- Housing of the valve that shuts off all propane to a burner when the flame fails.
- Datum: the valve's upright axis, and the floor it stands on.
- Magnet unit from above: M22 x 1.5, stub 9 mm long, on a 1.5 mm sealing washer at z 57.
- Valve disc: soft rubber, 12.8 mm across, in a 15 mm holder. It shuts downward at z 28, lifts 3 mm, and is pressed by a spring with 1.9 N.
- Gas in: R3/8 taper pipe at z 36, from the left, starting 22.2 mm from the axis.
- Gas out: R1/4 coupling at z 15.5, toward the front, starting 22.2 mm from the axis.
- Floor: 1.9 mm sheet. Four M5 x 10 screws come up through it, at the corners of a 32 mm square about the axis.
- A support outside takes most of the bending by the hose's tug off the inlet.
- Tight at 150 mbar. Warm, greasy air.
- 500 a year.

A spring of only 1.9 N has to seal, so the seat must be narrow. I leave a raised lip, 9.2 mm outside and 8 mm inside: 16 mm² of rubber contact, pressed at 1.2 bar. It stands 1 mm proud of the chamber's floor, so dirt can settle beside it.

Gas enters above the seat, so its pressure helps the spring. It leaves through the 8 mm port below.

The body is a 44.45 mm square bar of 6061, faced to 57 mm. That width puts both side ports at 22.2 mm from the axis. The chamber is 20.5 mm across, the core size of the M22 thread, so one bore serves thread and valve, and the 15 mm holder moves freely.

Inlet and outlet lie at different heights, with about 5 mm of metal between the outlet's thread and the chamber's floor. Seat and thread are cut in one setting, which keeps them in line. Four M5 threads underneath hold it to the floor.

The model, in CadQuery:

```python
"""Safety body. Gas enters over the seat, and so helps the spring. The lip is narrow enough to sink into the disc."""

import math
import cadquery as cq


def tan(angle):
    return math.tan(math.radians(angle))


PITCH = {2: 0.4, 3: 0.5, 4: 0.7, 5: 0.8, 6: 1, 8: 1.25, 16: 2}
DRILL_POINT = 118
MANIFOLD_W = 44.45
OUTLET_H = 15.5
GALLERY_D = 11.8
R_QUARTER = (13.157, 1.337)
R_THREE_EIGHTHS = (16.662, 1.337)
PLUG_L = 9
M5_THREAD = 10
M5_DEPTH = 13
SAFETY_H = 57
SAFETY_BOLT = 16
SAFETY_SEAT, SAFETY_PORT_D, SAFETY_LIP_D, SAFETY_LIP_H = 28, 8, 9.2, 1
MAGNET_M, MAGNET_DRILL, MAGNET_STUB, INLET_H, INLET_DRILL = 22, 20.5, 9, 36, 15
INLET_TAPPED = 11.5
SAFETY_INLET_DEPTH, SAFETY_OUTLET_DEPTH = MANIFOLD_W / 2 - 4, MANIFOLD_W / 2 + 2

SAFETY_BOLTS = [(x * SAFETY_BOLT, y * SAFETY_BOLT) for x in (-1, 1) for y in (-1, 1)]


def half_section(*corners):
    """A turned piece's section, as diameters and heights."""
    return cq.Workplane("XZ").polyline([(d / 2, z) for d, z in corners]).close()


def point_length(d):
    return d / 2 / tan(DRILL_POINT / 2)


def drilled(d, depth, thread_d=0, thread_depth=0):
    """The room of a drilled hole under z = 0, with its thread if it is tapped."""
    mouth = [(thread_d, 0), (thread_d, -thread_depth), (d, -thread_depth)] if thread_d else [(d, 0)]
    section = half_section((0, 0), *mouth, (d, -depth), (0, -depth - point_length(d)))
    return section.revolve(360, (0, 0, 0), (0, 1, 0))


seat = cq.Workplane("XY", origin=(0, 0, SAFETY_SEAT))
outlet = (
    drilled(GALLERY_D, SAFETY_OUTLET_DEPTH, R_QUARTER[0], PLUG_L + 2)
    .rotate((0, 0, 0), (1, 0, 0), 90)
    .translate((0, -MANIFOLD_W / 2, OUTLET_H))
)
bolt_hole = drilled(5 - PITCH[5], M5_DEPTH, 5, M5_THREAD).rotate((0, 0, 0), (1, 0, 0), 180)

body = (
    cq.Workplane("XY")
    .box(MANIFOLD_W, MANIFOLD_W, SAFETY_H, centered=(True, True, False))
    .faces(">Z")
    .workplane(origin=(0, 0, SAFETY_H))
    .cboreHole(MAGNET_DRILL, MAGNET_M, MAGNET_STUB + 2, SAFETY_H - SAFETY_SEAT + SAFETY_LIP_H)
    .union(seat.circle(SAFETY_LIP_D / 2).extrude(-SAFETY_LIP_H))
    .cut(seat.circle(SAFETY_PORT_D / 2).extrude(OUTLET_H - SAFETY_SEAT))
    .faces("<X")
    .workplane(origin=(-MANIFOLD_W / 2, 0, INLET_H))
    .cboreHole(INLET_DRILL, R_THREE_EIGHTHS[0], INLET_TAPPED, SAFETY_INLET_DEPTH)
    .cut(outlet)
)
for x, y in SAFETY_BOLTS:
    body = body.cut(bolt_hole.translate((x, y, 0)))

result = body
```
